A welding positioner's head tilts on two short journals. This part holds one journal's bearing bush on the outside of a side plate. 600 are needed a year.

- Side plate: 4 mm thick, with a 45.2 mm hole on the tilt axis. Four 9 mm holes lie round it on a 42.5 mm radius, at 50, 130, 230 and 310° from the horizontal. M8 screws come through them from inside and reach 8 to 9.4 mm past the plate's outer face.
- Bush: 31.05 mm outside, with a collar 38 mm across and 2 mm thick at the head's end. It is pressed in from the head's side until the collar seats level with the plate's inner face, and runs 19 mm outward from there. A 4 mm oil hole in its top lies 9 mm past the plate's outer face.
- An oil cup with an M6 stem, 6 mm long, stands upright above the axis and feeds the bush.
- Radial load: 1.6 kN, turning a quarter turn now and then.
- Grinding dust and spatter must not get in from outside.
- A control box leaves 22 mm outside the plate.

The boss has to locate on the plate's hole, carry the bush and shut out dust. All its main surfaces are round about one axis, so I turn it from a mild steel slug and drill the screw holes in a jig.

A 45 mm pilot, 4 mm long, enters the plate's hole with 0.2 mm of play. The clamped joint carries the 1.6 kN, and the pilot catches the boss if it slips. The flange is 100 across, which leaves 3.5 mm outside the M8 threads. It is 18 thick, inside the 22 allowed. The threads are 11.5 deep, more than the longest screw's 9.4.

The 31 mm bore is blind, 19.5 deep from the pilot's end. It leaves a 2.5 mm floor against dust and 0.5 mm behind the bush. Its mouth is chamfered for pressing in.

On top, an M6 thread 8 deep takes the oil cup, and a 3 mm way leads down into the bore. It passes between the upper two screws. The steel is blackened.

The model, in build123d:

```python
"""Pivot boss. z runs outward along the tilt axis from the side plate's outer face; y is up."""

import math
from build123d import *

PLATE = 4  # side plate's thickness
EDGE = 0.5  # lead-in chamfer
PITCH = {2.5: 0.45, 3: 0.5, 4: 0.7, 5: 0.8, 6: 1, 8: 1.25, 10: 1.5, 12: 1.25}
BOSS_D, BOSS_T, BOSS_PILOT, BOSS_SCREW_R, BOSS_SCREW_ANGLES = 100, 18, 45, 42.5, (50, 130, 230, 310)
BUSH_D = 31
BOSS_FLOOR = 15.5
DOWN = (Align.CENTER, Align.CENTER, Align.MAX)


def polar(r, angle):
    return r * math.cos(math.radians(angle)), r * math.sin(math.radians(angle))


def contour(start, steps, edge=EDGE, inside=False):
    """Corners (radius, z) of turned steps (diameter, z where it ends), each outer corner chamfered."""
    way, points = -1 if inside else 1, []
    radii = [1e3 * inside, *(d / 2 for d, _ in steps), 1e3 * inside]
    for k, (z0, z1) in enumerate(zip([start, *(z for _, z in steps)], (z for _, z in steps)), 1):
        r = radii[k]
        first, last = (max(min(edge, 0.5 * way * (r - radii[j]), 0.4 * (z1 - z0)), 0) for j in (k - 1, k + 1))
        points += [(r - way * first, z0), (r, z0 + first)] if first else [(r, z0)]
        points += [(r, z1 - last), (r - way * last, z1)] if last else [(r, z1)]
    return points


def half_section(points):
    with BuildSketch(Plane.XZ) as section:
        Polygon(*points, align=None)
    return section.sketch


def turned(start, outside, inside=None, edge=EDGE):
    """Half section of a turned piece."""
    bore = contour(start, inside, edge, True) if inside else [(0, start), (0, outside[-1][1])]
    return half_section(contour(start, outside, edge) + bore[::-1])


def holes(points, d, depth=None, plane=Plane.XY):
    """Round holes from a plane downward; without a depth, right through."""
    with Locations(plane), Locations(*points):
        Cylinder(d / 2, depth, align=DOWN, mode=Mode.SUBTRACT) if depth else Hole(d / 2)


def lead_ins(points, d, plane):
    """Chamfers at the mouths of holes in a plane."""
    with Locations(plane), Locations(*points):
        Cone(d / 2, d / 2 + EDGE, EDGE, align=DOWN, mode=Mode.SUBTRACT)


def drilled_depth(d, depth):
    return depth + 2.5 * PITCH[d]


def tapped_holes(points, d, depth, plane):
    """Blind threads from a plane downward, with the tap drill's run-out and point."""
    core, floor = (d - PITCH[d]) / 2, -drilled_depth(d, depth)
    with BuildPart() as hole:
        revolve(half_section([(0, 0), (d / 2, 0), (d / 2, -depth), (core, -depth), (core, floor), (0, floor - 0.364 * core)]), Axis.Z)
    with Locations(plane), Locations(*points):
        add(hole.part, mode=Mode.SUBTRACT)


def below(z):
    """A face that looks down."""
    return Plane((0, 0, z), (1, 0, 0), (0, 0, -1))


def facing(origin, normal):
    return Plane(origin, z_dir=normal)


BOSS_SCREWS = [polar(BOSS_SCREW_R, a) for a in BOSS_SCREW_ANGLES]
BOSS = (-PLATE, [(BOSS_PILOT, 0), (BOSS_D, BOSS_T)], None, 1)
BOSS_TAP, OILER_TAP, OIL_WAY = 11.5, 8, 3

with BuildPart() as boss:
    revolve(turned(*BOSS), Axis.Z)
    holes([(0, 0)], BUSH_D, PLATE + BOSS_FLOOR, below(-PLATE))
    lead_ins([(0, 0)], BUSH_D, below(-PLATE))
    tapped_holes([(x, -y) for x, y in BOSS_SCREWS], 8, BOSS_TAP, below(0))
    top = facing((0, BOSS_D / 2, BOSS_T / 2), (0, 1, 0))
    tapped_holes([(0, 0)], 6, OILER_TAP, top)
    holes([(0, 0)], OIL_WAY, BOSS_D / 2, top)

result = boss.part
```
